- Top grip by which an overhead hoist lifts a wafer pod.
- Datum: mounting plane z = 0, on four roof bosses at (±41, ±41), tapped for M4 x 12 screws that need 9.5 of thread. The roof is 17 below, and 15 at its raised ends, beyond the plate in y; two rails on it reach z = −9.
- Hoist pattern: plate 142 square, corners cut by 10, with V-notches 6 deep. −y edge: x = −30, 0, 50. +x edge: y = −30, 0, 30. +y edge: x = −50, 0. −x edge: y = 0, 30.
- Centring cone: 45°, 46 across at its mouth, on centre.
- Gripper fingers need 20 between roof and plate. Top no higher than z = 50.
- Lift: 100 N, shared by two opposite edges.
- Washed in DI water, so it must drain. It should lose its charge when gripped.
- Quantity: 8,000 a year.

The gripper's pattern fixes the outline, so the design work is in stiffness and draining. Conductive PC lets charge run off into the gripper, and a mould with one slide forms the whole piece.

The plate's underside is at 16.5, which leaves 33.5 above the roof, 31.5 above its raised ends and 25.5 over the rails. A pedestal 101 square carries it, so the plate overhangs by 20.5. With 50 N on an edge, the root sees 50 x 20.5 / (101 x 3.5² / 6) = 5 MPa. The well is open, so the pedestal's 2.5 wall takes the same moment and sees up to 50 x 20.5 / (101 x 2.5² / 6) = 10 MPa, about a fifth of what the PC bears. The plate is 3.5 thick inside a raised rim of 6.5, which keeps the edge stiff without a thick section.

The pedestal is a well with 2.5 walls and floor. Screw heads lie on the floor, out of the gripper's way, and 2.5 under each head leaves 9.5 of thread. The cone stands in the middle, hollow underneath to keep its wall even, and four ribs tie it to the well. The cone and each quarter of the well have a 6 mm drain.

CAD program (build123d, mm):

```python
"""Flange."""

from build123d import *

WALL = 2.5
DRAFT = 1
CLEAR_D = 4.5
FLANGE_W = 142
FLANGE_CHAMFER = 10
FLANGE_H = 23
FLANGE_RIM = 6.5
PEDESTAL_W, PEDESTAL_R, FLANGE_SCREW, CONE_R, HUB_R, NOTCH = 101, 8, 41, 23, 29, 6
NOTCHES = {0: (-30, 0, 50), 90: (-30, 0, 30), 180: (0, 50), 270: (-30, 0)}


def level(z):
    return Plane.XY.offset(z)


def facing(y):
    """The plane at y, with x across and z up; its normal points to -y."""
    return Plane.XZ.offset(-y)


def edges_at(part, z):
    return part.edges().filter_by(Plane.XY).filter_by_position(Axis.Z, z - 0.01, z + 0.01)


def both(*points):
    """The points and their mirror images across x = 0."""
    return [(side * x, *rest) for x, *rest in points for side in (-1, 1)]


def flange_window(reach=6):
    """The window in the pedestal's near wall, over a tab."""
    with BuildPart() as window:
        with BuildSketch(facing(-PEDESTAL_W / 2 + 4)):
            Polygon((-32, 8), (-32, WALL), (-16, WALL), (-16, -1), (-8, -1), (-11, 8), align=None)
        extrude(amount=reach, taper=-DRAFT)
    return window.part


under = FLANGE_H - FLANGE_RIM
with BuildPart() as flange:
    with BuildSketch(level(under)) as plate:
        Rectangle(FLANGE_W, FLANGE_W)
        chamfer(plate.vertices(), FLANGE_CHAMFER)
        for side, places in NOTCHES.items():
            with Locations([Rot(0, 0, side) * Pos(x, -FLANGE_W / 2) for x in places]):
                RegularPolygon(NOTCH, 4, mode=Mode.SUBTRACT)
    extrude(amount=FLANGE_RIM, taper=DRAFT)
    # The top lies sunk within a rim, and has two short ribs
    with BuildSketch(level(FLANGE_H)):
        offset(plate.sketch_local, -WALL, kind=Kind.INTERSECTION)
        with Locations(both((PEDESTAL_W / 2 + 3.5, 38))):
            Rectangle(9, 2.2, mode=Mode.SUBTRACT)
    extrude(amount=3.5 - FLANGE_RIM, mode=Mode.SUBTRACT)
    # Pedestal and its well
    with BuildSketch(level(under)):
        RectangleRounded(PEDESTAL_W, PEDESTAL_W, PEDESTAL_R)
    extrude(amount=-under, taper=DRAFT)
    with BuildSketch(level(FLANGE_H)):
        RectangleRounded(PEDESTAL_W - 2 * WALL, PEDESTAL_W - 2 * WALL, PEDESTAL_R - WALL)
    extrude(amount=WALL - FLANGE_H, taper=DRAFT, mode=Mode.SUBTRACT)
    fillet(edges_at(flange, WALL), 1)
    with BuildSketch(level(WALL)):
        with PolarLocations((HUB_R + PEDESTAL_W / 2) / 2 - 1.4, 4):
            Rectangle(PEDESTAL_W / 2 - HUB_R + 1, 2.2)
    extrude(amount=13, taper=DRAFT)
    # Centring cone, hollow underneath
    crown = FLANGE_H - 2
    with BuildSketch(Plane.XZ) as cone:
        Polygon((0, 0), (HUB_R, 0), (HUB_R - 1, crown), (CONE_R, crown), (CONE_R - crown + WALL, WALL), (0, WALL), align=None)
        fillet(cone.vertices().group_by(Axis.Y)[-1], 1.5)
    revolve(axis=Axis.Z)
    with BuildSketch(Plane.XZ):
        Polygon((CONE_R - crown + 3.5, 0), (HUB_R - WALL, 0), (HUB_R - WALL - 1, crown - WALL), (CONE_R + 1, crown - WALL), align=None)
    revolve(axis=Axis.Z, mode=Mode.SUBTRACT)
    with BuildSketch():
        # Drains for the cone and for each quarter of the well
        Circle(3)
        with PolarLocations(HUB_R + 9, 4, 20):
            Circle(3)
        with GridLocations(2 * FLANGE_SCREW, 2 * FLANGE_SCREW, 2, 2):
            Circle(CLEAR_D / 2)
        with Locations((-20, -38.5)):
            Rectangle(24, 17)
    extrude(amount=WALL, mode=Mode.SUBTRACT)
    add(flange_window(), mode=Mode.SUBTRACT)

result = flange.part
```
